- One of two rods on which a thickness probe slides toward and away from boiler tubes.
- Datum: the rod's foot, on the probe carrier. Heights are in the working position.
- Carrier: an M6 screw comes up 10.5 mm past the datum.
- Guide: underside at 38 mm, with a 12.5 mm hole through a 3 mm lip; above it a ball bushing for a 12 mm shaft, from 41 to 98 mm.
- Travel: up 10 mm, down 5 mm, with firm stops.
- Spring: round the rod, between carrier and guide, 15.8 mm inside, up to 25 N.
- A washer of 18 mm on an M6 screw caps the top and stops on the bushing.
- Ash and damp.
- 80 a year.

Balls run directly on this rod, so it needs a hard surface: C45, turned from bright bar, induction-hardened and ground where the bushing runs, then chromed against rust.

The two stops set its lengths. The lower 28 mm are 15 mm thick. That step can't enter the guide's 12.5 mm hole, so it stops the rise after 38 − 28 = 10 mm. The top ends at 103 mm, 5 mm above the bushing, where the washer stops the drop. No separate stop pieces are needed at the lower end.

The thick part also keeps the spring upright, with 0.4 mm of play round it. Nothing slides on it in a bearing, so it stays as drawn. Above it the diameter is drawn as ground, 11.97 mm. Chrome 0.02 mm thick then brings it to about 12.01 mm, and is ground back to between 11.99 and 12.00 mm, the h6 shaft that the ball bushing needs. That leaves 0.010 to 0.015 mm of chrome. Both ends have M6 threads 13 mm deep.

The part in FreeCAD (millimetres):

```python
"""Probe rod."""

import FreeCAD as App
import Part
from FreeCAD import Vector

PITCH = {2: 0.4, 2.5: 0.45, 3: 0.5, 4: 0.7, 5: 0.8, 6: 1.0, 8: 1.25}
CHROME_FIT = 0.03
UP = (0, 0, 1)
DOWN = (0, 0, -1)
PLATE_Z = 116
PROBE_RISE = 10
PROBE_DROP = 5
STAGE = (150, 40, 12)
STAGE_CARRIAGE = (50, 40, 8)
GUIDE = (90, 30, 30)
GUIDE_LIP = 3
BUSHING = (21, 12, 57)
GUIDE_Z = PLATE_Z - STAGE[2] - STAGE_CARRIAGE[2] - GUIDE[2]
CARRIER_T = 16
CARRIER_Z = 12
ROD_D = 12
ROD_STEP = 15
ROD_STEP_L = GUIDE_Z - CARRIER_Z - CARRIER_T - PROBE_RISE


def tapped(points, m, length, along=DOWN):
    """Tapped holes; a blind one is drilled three pitches deeper."""
    cutters = []
    for p in points:
        d = round(m - PITCH[m], 2 if m < 3 else 1)
        cutters.append(Part.makeCylinder(d / 2, length + 3 * PITCH[m], Vector(*p), Vector(*along)))
        cutters.append(Part.makeCylinder(m / 2, length, Vector(*p), Vector(*along)))
    return cutters


def section(profile):
    """The half section of a turned piece, to be revolved about z.
    A row is (diameter, z)."""
    points = [Vector(d / 2, 0, z) for d, z in profile]
    return Part.Face(Part.makePolygon(points + points[:1]))


ROD_L = ROD_STEP_L + PROBE_RISE + GUIDE_LIP + BUSHING[2] + PROBE_DROP
ROD_PROFILE = [
    (0, 0),
    (ROD_STEP - 2 * 0.3, 0),
    (ROD_STEP, 0.3),
    (ROD_STEP, ROD_STEP_L),
    (ROD_D - CHROME_FIT, ROD_STEP_L),
    (ROD_D - CHROME_FIT, ROD_L - 0.5),
    (ROD_D - CHROME_FIT - 2 * 0.5, ROD_L),
    (0, ROD_L),
]
ROD_HOLES = tapped([(0, 0, 0)], 6, 13, UP) + tapped([(0, 0, ROD_L)], 6, 13)

part = section(ROD_PROFILE).revolve(Vector(0, 0, 0), Vector(0, 0, 1), 360)
for hole in ROD_HOLES:
    part = part.cut(hole)

result = part
Part.show(result)
```
